This pipe brings bursts of compressed air from a tank outside a dust extractor to a nozzle over the filter cartridge.

- Datum: outer face of the housing's left wall, x inward along the pipe. The wall's hole is 25.2.
- Outside, a hose of 25 bore is pushed 30 onto the pipe. A sliding damper needs the first 12 in front of the wall.
- The nozzle, 18 outside and 14 bore, enters from below at x 370.
- Two upright supports, 3 thick with half-round seats of 25 open at the top, stand at x 230 and 510. The pipe is joined to both.
- A separate disc closes the inner end, which must pass the second support. The far wall is at x 738.
- Air at up to 8 bar. Each burst kicks the nozzle upward with 160 N.
- The nozzle should be the narrowest place in the line.
- One per machine, 150 a year.

Hose, wall and supports all ask for 25 outside, so a standard tube of 25 x 2 in S235 fits them as it comes. It is sawn to 567: 42 outside the wall, for the damper's 12 and the hose's 30, and 525 inside, which ends just past the second support.

Its bore of 21 has 346 mm² against the nozzle's 154, so most of the pressure is left for the nozzle.

One hole of 18.2 is drilled through the lower wall only, at x 370. The upper wall stays whole, because this is where the kick bends the pipe most. About 285 mm³ of section modulus is left beside the hole: 160 x 280 / 4 / 285 = 39 MPa, or 78 if the sudden load counts double. The pressure itself adds little: 0.8 x 21 / (2 x 2) = 4 MPa round the wall.

The model, in FreeCAD:

```python
"""Blow pipe."""

import FreeCAD as App
import Part
from FreeCAD import Vector

T = 2
EXT_W = 740
TAB_PLAY = 0.2
STAY_X = 140
BLOW_PIPE, BLOW_OUT, BLOW_IN = 25, 42, EXT_W / 2 + STAY_X + 15
PULSE_NOZZLE_D = 18
DOWN = Vector(0, 0, -1)
ALONG = Vector(1, 0, 0)

start = Vector(-BLOW_OUT, 0, 0)
length = BLOW_OUT + BLOW_IN
outside = Part.makeCylinder(BLOW_PIPE / 2, length, start, ALONG)
inside = Part.makeCylinder(BLOW_PIPE / 2 - T, length, start, ALONG)
pipe = outside.cut(inside)

nozzle_hole = Part.makeCylinder((PULSE_NOZZLE_D + TAB_PLAY) / 2, BLOW_PIPE, Vector(EXT_W / 2, 0, 0), DOWN)

result = pipe.cut(nozzle_hole)
Part.show(result)
```
